Please design the upper shell of a reception robot's base; 1,000 a year. Datum: floor under the neck, front −y, mm.

- Skin: 444 wide, 149.5 forward and 213 back at z 86; 262, 104 and 133 at z 200.
- Skirt below: top edge z 85.4, its outer 1.4 standing before a rebate down to z 80. Leave a 1 mm reveal.
- Deck above, underside z 200: screws at (±55, −78), (±100, 71). Nuts 8 wide, with their screws' ends, hang 4 below it at x ±96 and ±112, y −49 and 53.
- Torso above: its shell hides the cover's rear wall from z 175 up, so openings may break out there.
- Through the roof: uprights and cables, x ±108, y −60 to 40; battery 152 × 78 at y 92 and strap 199 × 38 at y 101, both lifted out by hand.
- Flush windows 2.2 thick, z 100 to 125: one round the front to y 22, one behind y 108.
- Behind them, each side, six range sensors at z 112, facing the windows at (±45, −142), (±113, −127), (±201, −55), (±211, 3), (±160, 131) and (±72, 187) and looking 2, 24, 60, 90, 135 and 166° round from the front. Each needs 36 × 15 clear.
- Two 12 mm charge contacts cross the seam at z 84, from (±104, 144), 30° outward.

Indoors; knocks and wiping only.

The shell carries only itself, but it has to locate two windows, clear twelve sensors and meet the skirt neatly. Injection-moulded ABS gives all that in one piece, and takes paint.

The wall is 3.5 mm because the windows are let into it. Their rebates are 2.25 deep, which leaves a 1.25 floor to bond on. The sensors look through openings in that floor, each drawn toward the front, side or back, so slides in the mould can form them. A notch behind the middle of each window takes a key that centres it.

A lip hangs to z 81 behind the skirt's edge, with 0.3 play, and hides the 1 mm reveal. It is notched for the two contacts.

The roof has a 238 × 124 hole for uprights and cables. The battery and strap openings leave 2.5 all round. Four 7 mm bosses under the roof take thread-forming screws from the deck.

The part in build123d (millimetres):

```python
"""Base cover."""

import math
from functools import cache
from build123d import *

def both(points):
    """The points and their mirror images in the first coordinate."""
    return [(s * p[0], *p[1:]) for p in points for s in (-1, 1)]


SEAM = 0.4
BOND, WINDOW_GAP = 0.05, 0.3  # for the adhesive on a lap or ledge, and all round a let-in window
LAP_WIDE = 5
LAP_OUTER = 1.4
LAP_PLAY = 0.3
COVER_WALL, BAND_THICK, REAR_WINDOW_Y, SIGHT = 3.5, 2.2, 108, (36, 15)  # the base's sensors look through openings in the floor of the band's rebate
DRAFT = 1
SKIRT = [(26, 192, 106, 180, 2.3, 2), (32, 205, 122, 193, 2.3, 2), (42, 214, 139, 203, 2.3, 2), (60, 219, 147, 209, 2.27, 2), (86, 222, 149.5, 213, 2.25, 2)]
BASE = [(86, 222, 149.5, 213, 2.25, 2), (100, 219, 148, 208, 2.25, 2), (126, 206, 142, 193, 2.3, 2), (152, 182, 132, 172, 2.45, 2.05), (178, 155, 118, 150, 2.7, 2.25), (200, 131, 104, 133, 2.9, 2.5)]
TORSO = [(132, 148, 62, 108, 2.8, 3.2), (160, 175, 86, 134, 3.1, 3.6), (190, 185, 112, 153, 3.4, 3.8), (230, 189, 132, 164, 3.9, 3.8), (300, 189, 142, 168, 4.2, 3.6), (400, 186, 149, 165, 4.1, 3.3),
         (480, 183, 152, 160, 4, 3.1), (540, 178, 149, 151, 3.7, 2.7), (570, 171, 144, 143, 3.4, 2.3), (595, 159, 139, 135, 3, 2.05), (616, 143, 134, 129, 2.55, 2), (636, 127, 130, 125, 2, 2)]
BASE_SEAM = BASE[0][0]
BASE_TOP = BASE[-1][0]
BAND_LOW, BAND_HIGH, BAND_END = 100, 125, 22  # the window band runs round the front and ends just behind the middle
KEY_WIDE = 7
KEY_REACH = 9
WAIST_BLEND, WAIST_SUNK, WAIST_TOE = 26, 1, 10  # belly and back flare out on to the base, and end on it in a blunt toe
TOE = [(z, half + WAIST_TOE, front + WAIST_TOE, back + WAIST_TOE, *fullness) for z, half, front, back, *fullness in TORSO[:5]]
PLATE = 4
BOSS_D = 7
PILOT_D = 2.8
PLATE_Z = 72
BATTERY, BATTERY_Y, BATTERY_ROOM = (152, 78, 72), 92, 2.5  # with the back off, strap and battery lift out through the deck, with this room all round
STRAP_Y = 101
STRAP_HALF = 79.5
STRAP_WIDE = 38
STRAP_FOOT = 20
RANGER_Z = 112
RANGER_DEEP = 13
RANGERS = [(12, 2), (31, 24), (68, 60), (91, 90), (131, 135), (160, 166)]  # on each side: where round the band, as skin_point's angle before stretching, and which way it truly looks, both in degrees from the front
BAFFLE, BAFFLE_SQUEEZE = (9, 8, 8), 1.2  # foam between a range sensor's two eyes, up to the window: long, tall, thick
CONTACT_X = 104
CONTACT_Y = 144
CONTACT_TURN = 30
CONTACT_WIDE = 12
CONTACT_RISE = 8
BASE_HOLE = (238, 124)
BASE_SCREWS = both([(55, -78), (100, 71)])


def cos(degrees):
    return math.cos(math.radians(degrees))


def sin(degrees):
    return math.sin(math.radians(degrees))


def tan(degrees):
    return math.tan(math.radians(degrees))


def steps(a, b, count):
    return [a + (b - a) * k / count for k in range(count + 1)]


def row_at(rows, z):
    """A row at any height, on a smooth curve through the given ones."""
    def slope(k, i):
        rate = lambda j: (rows[j + 1][i] - rows[j][i]) / (rows[j + 1][0] - rows[j][0])
        if k in (0, len(rows) - 1):
            return (3 * rate(k and k - 1) - slope(k - 1 if k else 1, i)) / 2
        before, after = rows[k][0] - rows[k - 1][0], rows[k + 1][0] - rows[k][0]
        return (rate(k - 1) * after + rate(k) * before) / (before + after)

    k = max([0] + [j for j in range(len(rows) - 1) if rows[j][0] <= z])
    h = rows[k + 1][0] - rows[k][0]
    t = (z - rows[k][0]) / h
    return [(1 + 2 * t) * (1 - t) ** 2 * rows[k][i] + t * (1 - t) ** 2 * h * slope(k, i) + t * t * (3 - 2 * t) * rows[k + 1][i] + t * t * (t - 1) * h * slope(k + 1, i) for i in range(1, len(rows[0]))]


def flared(p):
    """A point of the torso, moved out into the hollow blend that joins it to the base."""
    half, front, back, full_front, full_back = row_at(BASE, p.Z)
    depth, n = (front, full_front) if p.Y < 0 else (back, full_back)
    r = math.hypot(p.X, p.Y)
    base = r * (abs(p.X / half) ** n + abs(p.Y / depth) ** n) ** (-1 / n) - WAIST_SUNK
    out = max(r, base) + max(WAIST_BLEND - abs(r - base), 0) ** 2 / (4 * WAIST_BLEND)
    return Vector(p.X * out / r, p.Y * out / r, p.Z)


def skin_point(rows, z, angle, inset=0.0):
    """The point of a skin at that height and angle from +x, or that which lies inset under it. The angle is taken on a circle, before half width and depth stretch it."""
    def point(z, angle):
        half, front, back, full_front, full_back = row_at(rows, z)
        depth, n = (front, full_front) if sin(angle) < 0 else (back, full_back)
        reach = (abs(cos(angle)) ** n + abs(sin(angle)) ** n) ** (-1 / n)
        p = Vector(half * reach * cos(angle), depth * reach * sin(angle), z)
        return flared(p) if rows is TORSO and z < BASE_TOP + WAIST_BLEND else p

    if not inset:
        return point(z, angle)
    along = point(z, angle + 0.05) - point(z, angle - 0.05)
    out = Vector(along.Y, -along.X, 0).normalized()
    lean = (point(z + 0.5, angle) - point(z - 0.5, angle)).dot(out)
    return point(z, angle) - out * (inset * math.hypot(1, lean))


def curve(points):
    """An open curve; all with as many points are divided alike, so that they loft cleanly."""
    return Edge.make_spline(points[1:-1], [(points[2] - points[0]) / 2, (points[-1] - points[-3]) / 2], parameters=list(range(len(points) - 2)), scale=False)


def girth(point, spans, count):
    """A closed outline of point(angle) over one or two spans of angle; a single span is shut by a line."""
    edges = [curve([point(a) for a in steps(start - (end - start) / count, end + (end - start) / count, count + 2)]) for start, end in spans]
    if len(spans) == 1:
        edges.append(Edge.make_line(point(spans[0][1]), point(spans[0][0])))
    return Wire(edges)


WHOLE = ((-90, 90), (90, 270))


def levels(low, high, pitch=22):
    """The heights of a skin's sections, which lie closer toward its ends."""
    return [low + (high - low) * (f - 0.08 * sin(360 * f)) for f in steps(0, 1, max(5, round((high - low) / pitch)))]


@cache
def skin(name, inset=0.0, spans=WHOLE, low=None, high=None):
    """The solid inside the skin of the skirt, the base, the torso or its toe."""
    rows = {"skirt": SKIRT, "base": BASE, "torso": TORSO, "toe": TOE}[name]
    low, high = low or rows[0][0], high or rows[-1][0]
    if name == "skirt":
        heights = [low + (high - low) * f**1.25 for f in steps(0, 1, 18)]
    else:
        heights = levels(low, high, 13) if name == "torso" and low < BASE_TOP else levels(low, high)
    return Solid.make_loft([girth(lambda a: skin_point(rows, z, a, inset), spans, 24) for z in heights])


def lap(point, first, last):
    """The solid between two closed outlines, each point(angle, level, inset) at its level and inset."""
    return Solid.make_loft([girth(lambda a: point(a, *end), WHOLE, 24) for end in (first, last)], ruled=True)


def slab(x0, x1, y0, y1, z0, z1):
    return Solid.make_box(x1 - x0, y1 - y0, z1 - z0, Plane((x0, y0, z0)))


def rod(at, way, d, long, draft=0.0):
    """A round bar from a point along a direction, which widens by its draft."""
    plane = Plane(at, z_dir=way)
    return Solid.make_cone(d / 2, d / 2 + long * tan(draft), long, plane) if draft else Solid.make_cylinder(d / 2, long, plane)


def pad(plane, wide, tall, radius, long, draft=0.0):
    """A block with rounded corners from a plane along its normal, which widens by its draft."""
    with BuildPart() as block:
        for z in (0, long):
            grow = z * tan(draft)
            with BuildSketch(plane.offset(z)):
                RectangleRounded(wide + 2 * grow, tall + 2 * grow, radius + grow)
        loft(ruled=True)
    return block.part.solid()


def rounded_end(solid, way, radius):
    """The solid with the rim of its flat end on that side rounded."""
    return solid.fillet(radius, solid.faces().filter_by(GeomType.PLANE).sort_by(Axis((0, 0, 0), way))[-1].edges())


def facing(at, way, x_dir=(1, 0, 0)):
    return Plane(at, x_dir=x_dir, z_dir=way)


X, Y, Z = Vector(1, 0, 0), Vector(0, 1, 0), Vector(0, 0, 1)
CUT = Mode.SUBTRACT


def moved(frame, points):
    """Points of a frame, as its parent sees them."""
    return [(frame * Pos(Vector(p))).position for p in points]


def looking(x, y, turn, side):
    """A frame on the floor whose -y points so many degrees from the front, on the robot's left (1) or mirrored on its right (-1)."""
    return Location((side * x, y, 0), (0, 0, side * turn))


def contact_frame(side):
    """On the base plate under a charge contact's screw; y points outward."""
    return Location((side * CONTACT_X, CONTACT_Y, PLATE_Z + PLATE), (0, 0, -side * CONTACT_TURN))


def pilot(mouth, way, d, deep):
    """The drafted hole in a boss for a tapping screw."""
    return rod(mouth, way, d, deep, -DRAFT / 2)


BASE_LIP_LOW = BASE_SEAM - LAP_WIDE


def skirt_lap(inset, low):
    return lap(lambda a, z: skin_point(SKIRT, z, a, inset), (low,), (BASE_SEAM + 1,))


def base_lip():
    """It hangs from the cover's rim into the skirt's rebate, and is notched for the charge contacts."""
    inside = [(z, COVER_WALL - 0.05 - (BASE_SEAM + 2 - z) * tan(DRAFT)) for z in (BASE_LIP_LOW - 1, BASE_SEAM + 2)]
    with BuildPart() as lip:
        add(skirt_lap(LAP_OUTER + LAP_PLAY, BASE_LIP_LOW))
        add(lap(lambda a, z, inset: skin_point(BASE, BASE_SEAM, a, inset) + Z * (z - BASE_SEAM), *inside), mode=CUT)
        add([contact_frame(s) * pad(facing((0, 40, CONTACT_RISE + 5), -Z), CONTACT_WIDE + 3, 30, 1, 14, 2 * DRAFT) for s in (-1, 1)], mode=CUT)
    return lip.solids()


def band_opening(shrink=0.0):
    return slab(-250, 250, -250, BAND_END - shrink, BAND_LOW + shrink, BAND_HIGH - shrink)


def rear_opening(shrink=0.0):
    return slab(-250, 250, REAR_WINDOW_Y + shrink, 250, BAND_LOW + shrink, BAND_HIGH - shrink)


def under_cover(inset):
    return skin("base", inset, low=BASE_SEAM - 1, high=BASE_TOP - COVER_WALL)


def behind_window(way, reach):
    """So far in from the upper edge of the band (way is -Y) or the rear window (Y), at its middle."""
    return skin_point(BASE, BAND_HIGH - WINDOW_GAP, 90 * way.Y) - way * reach


def key_notch(way):
    """Through the floor of the rebate, along its upper edge."""
    return pad(facing(behind_window(way, KEY_REACH), way), KEY_WIDE + 2 * WINDOW_GAP, 2 * (BAND_THICK + WINDOW_GAP), 0.5, 2 * KEY_REACH, DRAFT) & slab(-250, 250, -250, 250, BAND_LOW, BAND_HIGH)


def ranger_frame(where, turn, side):
    """Under the back of a range sensor, whose baffle presses on the band."""
    nose = BAFFLE[1] / 2
    p, back = skin_point(BASE, RANGER_Z, where - 90, BAND_THICK + nose - BAFFLE_SQUEEZE), RANGER_DEEP + BAFFLE[0] - nose
    return looking(round(p.X - back * sin(turn), 1), round(p.Y + back * cos(turn), 1), turn, side)


RANGER_FRAMES = [ranger_frame(*ranger, s) for ranger in RANGERS for s in (-1, 1)]


def sights():
    """The openings before the range sensors, each drawn toward the front, the side or the back. The band's ends, which spring round the base, lie in the last of the side ones."""
    holes = [slab(-250, 250, -BAND_END - 2, BAND_END, BAND_LOW, BAND_HIGH), key_notch(-Y), key_notch(Y)]
    for frame, (_, turn) in zip(RANGER_FRAMES, [ranger for ranger in RANGERS for _ in "RL"]):
        eye, = moved(frame, [(0, -RANGER_DEEP - BAFFLE[0] + BAFFLE_SQUEEZE, RANGER_Z)])
        way, skew = (-Y, turn) if turn < 45 else (X * math.copysign(1, eye.X), 90 - turn) if turn <= 90 else (Y, 180 - turn)
        if skew:
            holes.append(pad(facing(eye - way * 25, way, Z.cross(way)), SIGHT[0] * cos(skew), SIGHT[1], 3, 50, DRAFT))
    return holes


BATTERY_WAY = [size + 2 * BATTERY_ROOM for size in BATTERY[:2]]
STRAP_WAY = [size + 2 * BATTERY_ROOM for size in (2 * (STRAP_HALF + STRAP_FOOT), STRAP_WIDE)]


def base_holes():
    """Under the torso: for risers and cables, the battery and its strap."""
    return [pad(Plane((0, y, BASE_TOP - deep)), *size, radius, deep + 1) for y, size, radius, deep in ((0, BASE_HOLE, 14, 8), (BATTERY_Y, BATTERY_WAY, 5, 32), (STRAP_Y, STRAP_WAY, 3, 32))]


with BuildPart() as room:
    add(rounded_end(under_cover(COVER_WALL), Z, COVER_WALL / 2))
    add([rod((x, y, BASE_TOP - 14), Z, BOSS_D, 13, DRAFT / 2) for x, y in BASE_SCREWS], mode=CUT)
with BuildPart() as rebates:
    add([band_opening(), rear_opening()])
    add(under_cover(BAND_THICK + BOND), mode=CUT)
with BuildPart() as cover:
    add(skin("base", low=BASE_SEAM + SEAM))
    add(room.part, mode=CUT)
    add(rebates.solids(), mode=CUT)
    add([*sights(), *base_holes()] + [pilot((x, y, BASE_TOP), -Z, PILOT_D, 12) for x, y in BASE_SCREWS], mode=CUT)
    add(base_lip())

result = cover.part
```
